On the back of a wrist-powered hand prosthesis, a lever turns on an upright post. This part fixes the post to the welded stainless frame. The datum is the post's axis.

- The post is 12 mm across, with a spigot of 7.92 mm, 3 mm long, under it.
- Two parallel frame rods pass below, their tops level: one 6 mm thick with its axis 13.5 mm toward the fingers, one 5 mm thick 15.5 mm toward the elbow.
- An upright 5 mm frame plate has its middle plane 15.8 mm from the post, toward the little finger, and its top level with the rods.
- A cable tie sits on the elbow-side rod 17 mm from the post toward the thumb, and must stay clear.
- The lever loads the post with 615 N toward the fingers, and tips it with up to 5.5 N m.
- Sweat is present. The yearly need is two.

A flat part that rests on both rods and on the upright plate gives the post three lines of weld, so the tipping moment goes straight into the frame. It is laser-cut from 3 mm stainless 304, the frame's own metal, and needs no bend.

Its width of 32 mm runs from 15 mm on the finger side to 17 mm on the elbow side, 1.5 mm past each rod's axis. That leaves a shoulder of rod for the weld. Toward the thumb it reaches 14 mm along the front rod, but only 7 mm along the rear one, well short of the cable tie.

The 8.2 mm hole locates the spigot for welding. Across the hole 18 mm of plate remain. If each side of the post takes half of the tipping moment, 2.75 N m on 18 × 3² / 6 = 27 mm³ gives 102 MPa, about half of the 215 at which welded 304 yields. The corners are rounded to 2 mm.

The model, in build123d:

```python
"""Post plate. It lies on both cross rods and on the upright frame plate."""

import math
from build123d import *

FULCRUM = (37.5, -34.2)
FRONT_CROSS_X = 24
REAR_CROSS_X = 53
SIDE_Y = -50
POST_SPIGOT = 8
POST_PLATE_T = 3
POST_PLATE_REACH = (14, 7)  # along the front and the rear cross rod, from the post toward the thumb


def polar(radius, angle, centre=(0, 0)):
    return centre[0] + radius * math.cos(math.radians(angle)), centre[1] + radius * math.sin(math.radians(angle))


def tangent(a, b):
    """The straight from circle a to circle b, each (x, y, radius). A positive radius is passed anticlockwise."""
    heading = math.degrees(math.atan2(b[1] - a[1], b[0] - a[0]) - math.asin((b[2] - a[2]) / math.dist(a[:2], b[:2])))
    return polar(a[2], heading - 90, a), polar(b[2], heading - 90, b), heading


def turned(before, after, radius):
    """The angle through which a path turns on a circle, with its sign."""
    turn = (after - before + 1) % 360 - 1 if radius > 0 else -((before - after + 1) % 360 - 1)
    return turn if radius else 0


def hull(*circles, plane=Plane.XY):
    """The face inside a band laid anticlockwise round circles (x, y, radius); a negative radius is a hollow, none a corner."""
    circles = [(*c, 0)[:3] for c in circles]
    runs = [tangent(a, b) for a, b in zip(circles, circles[1:] + circles[:1])]
    with BuildSketch(plane) as sketch:
        with BuildLine():
            for circle, before, after in zip(circles, runs[-1:] + runs, runs):
                turn = turned(before[2], after[2], circle[2])
                if abs(turn) > 1e-4:
                    ThreePointArc(before[1], polar(circle[2], before[2] - 90 + turn / 2, circle), after[0])
                Line(after[0], after[1])
        make_face()
    return sketch.sketch


def corners(*points):
    """Circles for hull() that round the corners (x, y, radius) of an anticlockwise polygon."""
    out = []
    for a, b, c in zip(points[-1:] + points, points, points[1:] + points[:1]):
        radius = b[2] if len(b) > 2 else 0
        into, away = (Vector(b[:2]) - Vector(a[:2])).normalized(), (Vector(c[:2]) - Vector(b[:2])).normalized()
        centre = Vector(b[:2]) + (away - into).normalized() * radius / math.cos(math.radians(into.get_angle(away)) / 2)
        out.append((centre.X, centre.Y, math.copysign(radius, into.cross(away).Z)))
    return out


def outline(*points, plane=Plane.XY):
    return hull(*corners(*points), plane=plane)


front, rear, edge = FRONT_CROSS_X - FULCRUM[0] - 1.5, REAR_CROSS_X - FULCRUM[0] + 1.5, SIDE_Y - FULCRUM[1]
with BuildPart() as plate:
    extrude(outline((front, edge, 2), (rear, edge, 2), (rear, POST_PLATE_REACH[1], 2), (front, POST_PLATE_REACH[0], 2)), POST_PLATE_T, dir=(0, 0, 1))
    Hole(POST_SPIGOT / 2 + 0.1)

result = plate.part
```
